Five wires come down the hollow forearm of a robot and twist up to 195° each way as it rolls. Where they enter the wrist they must be gripped, so that no twist or pull gets to the motor plugs beyond. That grip is your part.

It sits in a round pocket, Ø70 and 6 mm deep, in the wrist's rear face. A bore of Ø66 carries on behind the pocket, and the next tube closes it in front with 1 mm to spare. Four of the wires are 5 mm thick and lie on the corners of a 24 mm square about the centre. The fifth, an earth wire, is 3 mm thick and lies in the middle.

The wires arrive with plugs already fitted, about 13 mm across. There may be traces of grease. We need 300 a year, and fitters would rather not handle loose screws in there.

A soft disc can do the gripping and also hold itself in the pocket, so there are no screws. I cut it by laser from 6 mm NBR sheet, which stands grease. The thickness fills the pocket's depth.

The disc is Ø70.8, so it goes into the Ø70 pocket with 0.4 mm of squeeze all round. The pocket's 2 mm ledge stops it from being pushed through.

Four 4 mm holes on the 24 mm square and a 2 mm hole in the middle hold the wires apart. Each hole is 1 mm smaller than its wire, so the rubber is stretched round it. Holes just as wide as the wires would have no squeeze of their own: a greasy wire could slip and turn, and then its plug would take the pull.

The plugs are far larger than the holes, so two slits cross the disc from corner hole to corner hole through the centre. The rubber folds open along them to let a plug through, then springs back.

Each slit is a single pass of the laser, about 0.3 mm wide. A 1 mm slit would be wider than the 0.8 mm that the pocket takes off the disc's diameter, and the rubber would give way into it instead of pressing on the wires.

The part in FreeCAD (millimetres):

```python
"""Lead clamp."""

import math
import FreeCAD as App
import Part
from FreeCAD import Vector

Z = Vector(0, 0, 1)
ORIGIN = Vector(0, 0, 0)

CLAMP_D, CLAMP_T, CLAMP_PITCH = 70, 6, 24  # the pocket's diameter and depth, and the side of the square that the wires lie on

# The piece is drawn with its slits along x and y, then turned by 45 degrees.
length = CLAMP_PITCH * math.sqrt(2)
slit = Part.makeBox(length, 0.3, CLAMP_T, Vector(-length / 2, -0.15, 0))
CLAMP_SLITS = [slit.rotated(ORIGIN, Z, turn) for turn in (0, 90)]  # they let the plugs through; each is a single pass of the laser

wire_hole = Part.makeCylinder(4 / 2, CLAMP_T, Vector(-length / 2, 0, 0))
holes = [wire_hole.rotated(ORIGIN, Z, turn) for turn in (0, 90, 180, 270)]
holes.append(Part.makeCylinder(2 / 2, CLAMP_T))  # each hole is 1 mm smaller than its wire

clamp = Part.makeCylinder((CLAMP_D + 0.8) / 2, CLAMP_T)
for cutter in holes + CLAMP_SLITS:
    clamp = clamp.cut(cutter)

result = clamp.rotated(ORIGIN, Z, 45)
Part.show(result)
```
